A torch mount has to be fitted to a robot's tool flange that has a different bolt pattern. This adapter joins the two and sets the mount's face 51 mm below the flange's.

Flange: 76 mm across, spigot 55 h7 and 2 mm long, six M4 threads 10 deep on a 66 mm circle from 0°, a 4 mm dowel on the same circle at 90°. A fixed ring above leaves 8 mm beside the flange's rim. It has a zero mark in its underside, a slot 4 mm wide at 120°, and the adapter needs one in line with it when the flange stands at zero.

Mount: 92 mm across, pilot 45 mm and 3 mm long, six M5 on a 76 mm circle from 30°, a 4 mm dowel at radius 30, 30°.

The torch cable, 22 mm thick, and a 5 mm lead pass through the middle. Whatever hangs on the flange counts toward 8 kg, with its centre up to 150 mm below. Spatter falls on it. 400 a year.

Every gram here comes off the payload. In 6061 the adapter weighs about 0.7 kg; steel would make it 2 kg. It is round all over, so it is turned from bar, and the holes are milled.

The body is 92 mm across, like the mount. A 45 mm bore runs through it, which centres the mount's pilot and passes the cable. At the top a 55 mm step sits on the flange's spigot. Above that a thin rim, 78 mm inside, rises 7 mm round the flange and shields the joint from spatter. It ends 1 mm below the fixed ring. The zero mark is a slot in the rim's top at 120°, 4 mm wide and 4 mm deep; it is open to the outside and leaves 2 mm of the rim on the inside.

The M4 screws go in from below, through counterbores 39 mm deep. Only 12 mm of metal is left under their heads, so M4 x 20 reaches 8 mm into the flange. The M5 threads for the mount lie between them, 30° on. The load of 80 x 0.15 = 12 N m pulls the worst M4 with about 4 x 12/(6 x 0.066) = 120 N.

The model, in build123d:

```python
"""Torch adapter. The flange's face lies at z = -110, and the mount is below it, toward -z."""

import math
from dataclasses import dataclass
from build123d import *

FLANGE_DROP = 110
STOCK = 3  # machining stock on castings
LEAD = 0.5  # lead-in chamfer
MARK_WIDE = 4  # a zero mark takes a gauge of this width
PITCH = {3: 0.5, 4: 0.7, 5: 0.8, 6: 1, 8: 1.25, 10: 1.5, 12: 1.75, 16: 2, 20: 2.5}
CLEAR = {3: 3.4, 4: 4.5, 5: 5.5, 6: 6.6, 8: 9, 10: 11, 12: 13.5, 16: 18}
COUNTERBORE = {3: 6.5, 4: 8, 5: 10, 6: 11, 8: 15, 10: 18, 12: 20}
WAYS = {"+X": (1, 0, 0), "-X": (-1, 0, 0), "+Y": (0, 1, 0), "-Y": (0, -1, 0), "+Z": (0, 0, 1), "-Z": (0, 0, -1)}
MIDDLE = ((0, 0),)


def point(way, level, at=(0, 0)):
    """The point at level along the axis of way; at holds the other two coordinates, in the order x, y, z."""
    xyz = list(at)
    xyz.insert("XYZ".index(way[1]), level)
    return Vector(*xyz)


def spot(way, level, at=(0, 0)):
    """That point as a place whose z looks along way."""
    return Plane(point(way, level, at), x_dir=(0, 1, 0) if way[1] == "X" else (1, 0, 0), z_dir=WAYS[way]).location


def polar(r, angle, centre=(0, 0)):
    return centre[0] + r * math.cos(math.radians(angle)), centre[1] + r * math.sin(math.radians(angle))


def ring(d, count, start=0, centre=(0, 0), skip=()):
    return [polar(d / 2, start + 360 * k / count, centre) for k in range(count) if k not in skip]


def swung(corners, angle, centre=(0, 0)):
    """The corners, turned about the origin and then moved to centre."""
    return [(*polar(a, angle, polar(b, angle + 90, centre)), *radius) for a, b, *radius in corners]


def outline_edges(axis, level, corners):
    """Lines and arcs square to the axis, through corners (a, b) or (a, b, radius)."""
    tips = [point("+" + axis, level, c[:2]) for c in corners]
    bends = []
    for k, tip in enumerate(tips):
        back, on = (tips[k - 1] - tip).normalized(), (tips[(k + 1) % len(tips)] - tip).normalized()
        radius = corners[k][2] if len(corners[k]) > 2 else 0
        half = math.radians(back.get_angle(on)) / 2
        run = radius / math.tan(half)
        bends.append((tip + back * run, tip + (back + on).normalized() * (radius / math.sin(half) - radius) if radius else None, tip + on * run))
    edges = []
    for (start, mid, end), (following, _, _) in zip(bends, bends[1:] + bends[:1]):
        edges += [Edge.make_three_point_arc(start, mid, end)] if mid is not None else []
        edges += [Edge.make_line(end, following)] if (end - following).length > 1e-4 else []
    return edges


def outline(axis, level, corners):
    return Wire(outline_edges(axis, level, corners))


def oblong(a0, a1, b0, b1, r=0):
    return [(a0, b0, r), (a1, b0, r), (a1, b1, r), (a0, b1, r)]


def prism(axis, corners, start, end):
    return Solid.extrude(Face(outline(axis, start, corners)), point("+" + axis, end - start))


def lathed(axis, profile, at=(0, 0)):
    """A body of revolution; profile: (radius, level) or (radius, level, corner radius) all round its half section."""
    return spot("+" + axis, 0, at) * Solid.revolve(Face(outline("Y", 0, profile)), 360, Axis.Z)


def rod(axis, d, start, end, at=(0, 0)):
    return spot("+" + axis, min(start, end), at) * Solid.make_cylinder(d / 2, abs(end - start))


def steps(start, rows, lead=LEAD, bore=False):
    """The line of a shaft, or of a bore, from rows of (diameter, end), with a lead-in on every standing edge."""
    line, way = [], 1 if bore else -1
    for k, (d, end) in enumerate(rows):
        for j, z, along in ((k - 1, start, 1), (k + 1, end, -1)):
            drop = way * (rows[j][0] - d) / 2 if 0 <= j < len(rows) else math.inf
            edge = (rows[j][0] / 2, 1) if drop < lead + 0.45 else (d / 2 + way * lead, lead)  # a low step is one gentle slope
            line += [(edge[0], z), (d / 2, z + along * edge[1])][::along] if lead and drop > 0 else [(d / 2, z)]
        start = end
    return [p for k, p in enumerate(line) if k == 0 or p != line[k - 1]]


@dataclass
class Turned:
    """A turned piece along z: outside and bore as rows of (diameter, end), from start. cone: (from, to, diameter) swells a row toward its shoulder."""
    start: float
    outside: list
    bore: list = ()
    lead: float = LEAD
    cone: tuple = ()

    def lines(self):
        outer = steps(self.start, self.outside, self.lead)
        if self.cone:
            start, end, d = self.cone
            k = next(k for k, (_, z) in enumerate(outer) if z == end)
            outer[k:k + 1] = [(outer[k][0], start), (d / 2, end)]
        return outer, steps(self.start, self.bore, self.lead, True) if self.bore else []

    def section(self):
        outer, inner = self.lines()
        return Face(outline("Y", 0, outer + (inner[::-1] or [(0, outer[-1][1]), (0, self.start)])))

    def solid(self):
        return Solid.revolve(self.section(), 360, Axis.Z)


@dataclass
class Facing:
    """A flat face that looks along way: a ring (outside, inside) about at, or a field (a0, a1, b0, b1)."""
    name: str
    way: str
    level: float
    size: tuple
    at: tuple = (0, 0)
    stock: float = STOCK

    def cutters(self):
        far = self.level + int(self.way[0] + "1") * (self.stock + 1)
        if len(self.size) == 4:
            return [prism(self.way[1], oblong(*self.size), self.level, far)]
        return [rod(self.way[1], self.size[0], self.level, far, self.at)]


@dataclass
class Seat:
    """Round, flat-bottomed bores below a face; cored: the hole that is there before; above: metal over the face."""
    name: str
    way: str
    level: float
    d: float
    depth: float
    at: tuple = MIDDLE
    cored: float = 0
    fit: bool = False
    lead: float = LEAD
    above: float = 0

    def cutters(self):
        r, top = self.d / 2, self.above + 0.5
        mouth = [(r, -self.lead), (r + self.lead, 0), (r + self.lead, top)] if self.lead else [(r, top)]
        tool = lathed("Z", [(0, -self.depth), (r, -self.depth), *mouth, (0, top)])
        return [spot(self.way, self.level, p) * tool for p in self.at]


@dataclass
class Spigot:
    """A round pilot whose end lies at level; the face round it is cleared out to the diameter clear."""
    name: str
    way: str
    level: float
    d: float
    depth: float
    clear: float
    at: tuple = (0, 0)

    def cutters(self):
        r = self.d / 2
        return [spot(self.way, self.level, self.at) * lathed("Z", [(r, -self.depth), (self.clear / 2, -self.depth), (self.clear / 2, 1), (r - LEAD, 1), (r - LEAD, 0), (r, -LEAD)])]


@dataclass
class Pocket:
    """A milled pocket with rounded corners."""
    name: str
    way: str
    level: float
    corners: list
    depth: float
    above: float = 0

    def cutters(self):
        sign = int(self.way[0] + "1")
        return [prism(self.way[1], self.corners, self.level - sign * self.depth, self.level + sign * (self.above + 0.5))]


@dataclass
class Notch:
    """A zero mark: a radial slot in a face. At the zero of an axis it stands in line with the one on the next link."""
    name: str
    way: str
    level: float
    radii: tuple
    angle: float
    depth: float
    centre: tuple = (0, 0)
    above: float = 0

    def cutters(self):
        half = MARK_WIDE / 2
        slot = swung(oblong(self.radii[0] - half, self.radii[1] + half, -half, half, half), self.angle, self.centre)
        return Pocket(self.name, self.way, self.level, slot, self.depth, self.above).cutters()


@dataclass
class Holes:
    """Like holes below a face. kind: drill, flat (flat-bottomed), tap (d is the thread) or ream; sunk: a counterbore (diameter, depth)."""
    name: str
    way: str
    level: float
    at: list
    d: float
    depth: float
    kind: str = "drill"
    through: bool = False
    sunk: tuple = ()
    above: float = 0

    @property
    def pilot(self):
        """The drill, and how deep its full diameter goes."""
        if self.kind == "tap":
            return round(self.d - PITCH[self.d] + 0.01, 1), self.depth + (0.5 if self.through else 2.5 * PITCH[self.d])
        return self.d - 0.2 * (self.kind == "ream"), self.depth + (0.5 if self.through else self.kind == "ream")

    def cutters(self):
        (drill, deep), r, top = self.pilot, self.d / 2, self.above + 0.5
        if self.through or self.kind == "flat":
            tip = [(0, -deep), (r, -deep)]
        else:
            tip = [(0, -deep - drill / 2 * math.tan(math.radians(20))), (drill / 2, -deep)]
            tip += [(drill / 2, -self.depth), (r, -self.depth)] if self.kind != "drill" else []
        mouth = [(r, -self.sunk[1]), (self.sunk[0] / 2, -self.sunk[1]), (self.sunk[0] / 2, top)] if self.sunk else [(r, top)]
        tool = lathed("Z", [*tip, *mouth, (0, top)])
        return [spot(self.way, self.level, p) * tool for p in self.at]

    def threads(self):
        return [{"male": False, "d": self.d, "pitch": PITCH[self.d], "from": list(point(self.way, self.level, p)),
                 "to": list(point(self.way, self.level, p) - Vector(WAYS[self.way]) * self.depth)} for p in self.at if self.kind == "tap"]


@dataclass
class Port:
    """A hole that is drilled in a jig from mouth along a direction; tap: its thread and that thread's depth."""
    name: str
    mouth: tuple
    along: tuple
    d: float
    depth: float
    tap: tuple = ()

    def cutters(self):
        wide = [(self.d / 2, -self.tap[1]), (self.tap[0] / 2, -self.tap[1]), (self.tap[0] / 2, 2)] if self.tap else [(self.d / 2, 2)]
        return [self.place() * lathed("Z", [(0, -self.depth - 0.3 * self.d), (self.d / 2, -self.depth), *wide, (0, 2)])]

    def place(self):
        return Plane(self.mouth, z_dir=-Vector(self.along)).location

    def threads(self):
        return [thread(self.tap[0], self.mouth, Vector(self.mouth) + Vector(self.along).normalized() * self.tap[1])] if self.tap else []


def machine(*features):
    """Cuts the features from the part that is being built: faces and seats first, then the holes."""
    for kinds in ((Facing, Spigot, Seat, Pocket), (Notch, Holes, Port)):
        if tools := [tool for f in features if isinstance(f, kinds) for tool in f.cutters()]:
            add(tools, mode=Mode.SUBTRACT, clean=False)


def thread(d, start, end, male=False, pitch=None):
    return {"male": male, "d": d, "pitch": pitch or PITCH[d], "from": list(start), "to": list(end)}


WRIST_FOOT = -95
FLANGE_BORE = 45
FLANGE_D, FLANGE_SPIGOT, FLANGE_SCREWS = 76, 55, ring(66, 6)
FLANGE_DOWEL = Holes("tool dowel", "-Z", -FLANGE_DROP, [polar(33, 90)], 4, 6, "ream")
RING_FOOT = WRIST_FOOT - 7
TORCH_D = 92
MOUNT_TOP = -161
MOUNT_END = -226
MOUNT_BODY_TOP = MOUNT_TOP - 11
MOUNT_SCREWS = ring(76, 6, 30)
MOUNT_DOWELS = [(polar(30, 30), MOUNT_BODY_TOP - 6, 24), (polar(28, 0), MOUNT_END - 5, 32)]  # place, lower end, length
TORCH_ADAPTER = Turned(MOUNT_TOP, [(TORCH_D, RING_FOOT - 1)], [(FLANGE_BORE, -FLANGE_DROP - 2.5), (FLANGE_SPIGOT, -FLANGE_DROP), (FLANGE_D + 2, RING_FOOT - 1)])
TORCH_ADAPTER_BOLTS = Holes("flange screws", "-Z", MOUNT_TOP, FLANGE_SCREWS, CLEAR[4], -FLANGE_DROP - MOUNT_TOP, through=True, sunk=(COUNTERBORE[4], -FLANGE_DROP - MOUNT_TOP - 12))
TORCH_ADAPTER_CUTS = [TORCH_ADAPTER_BOLTS, Holes("mount screws", "-Z", MOUNT_TOP, MOUNT_SCREWS, 5, 14, "tap"), Holes("mount dowel", "-Z", MOUNT_TOP, [MOUNT_DOWELS[0][0]], 4, 7, "ream"),
                      Holes("dowel", "+Z", -FLANGE_DROP, FLANGE_DOWEL.at, 4, 6, "ream"), Notch("J6 zero mark", "+Z", RING_FOOT - 1, (43, 49), 120, 4)]

with BuildPart() as part:
    revolve(TORCH_ADAPTER.section(), Axis.Z)
    machine(*TORCH_ADAPTER_CUTS)

result = part.part
```
